- Provides a lashing point at a gate hinge on a hired-out load carrier.
- Datum: the hinge pin's axis, at the middle of the hinge.
- Two steel eyes, 18 mm in diameter, sit on the axis from 14.5 to 39.5 mm on each side. They are welded to the hull and can be welded to.
- Between them turns the gate's hinge strap, 28 mm wide, with a curl of 7.2 mm outer radius. It must stay free. The gate opens outward by 90 degrees; the strap then lies across the loop, with its underside 4.2 mm above the pin's axis.
- The loop is welded on with a droop of 5 degrees from straight outward.
- A 25 mm lashing strap or its hook must pass through; allow an opening of at least 50 x 25 mm.
- Load: 750 N straight outward, through a 25 mm strap at the middle.
- Outdoors, with mud and knocks.
- 1,200 a year: four on each vehicle.

A U of round rod gives a smooth edge for a strap and needs only bending. S235 rod bends cold and welds easily to the eyes.

The legs stand 33.5 mm each side of the middle. An 8 mm leg then covers 29.5 to 37.5 mm, wholly on its eye and well clear of the turning strap. The crossbar's centre lies 44 mm from the pin, which leaves an opening 59 mm wide and 31 mm deep. The two bends have a 12 mm centreline radius.

With the gate open, the droop puts the crossbar's centre 44 x sin 5° = 3.8 mm below the pin's axis and its top 0.2 mm above it, 4 mm under the strap. Welded on level, the loop would leave only 0.2 mm, so the droop must be kept.

Taking the crossbar as simply supported over 67 mm, with the load spread over 25 mm, the moment is 750 x (67/4 - 25/8) = 10.2 Nm. An 8 mm rod then sees 203 MPa, below the 235 MPa yield. The legs' stiffness lowers that further.

The model, in build123d:

```python
"""Hinge loop."""

from functools import cache
from build123d import *

STRAP_W = 28
EYE_D = 18
EYE_L = 25
LOOP_REACH = 44
LOOP_D = 8
Y = Vector(0, 1, 0)
EYE_X = STRAP_W / 2 + 0.5
LOOP_X, LOOP_BEND = EYE_X + EYE_L - 6, 12


@cache
def make_hinge_loop():
    """A lashing loop on the hinge's eyes."""
    with BuildPart() as loop:
        with BuildLine() as path:
            FilletPolyline((-LOOP_X, -EYE_D / 2), (-LOOP_X, -LOOP_REACH), (LOOP_X, -LOOP_REACH), (LOOP_X, -EYE_D / 2), radius=LOOP_BEND)
        with BuildSketch(Plane((-LOOP_X, -EYE_D / 2, 0), z_dir=Y)):
            Circle(LOOP_D / 2)
        sweep(path=path.line)
    return loop.part


result = make_hinge_loop()
```
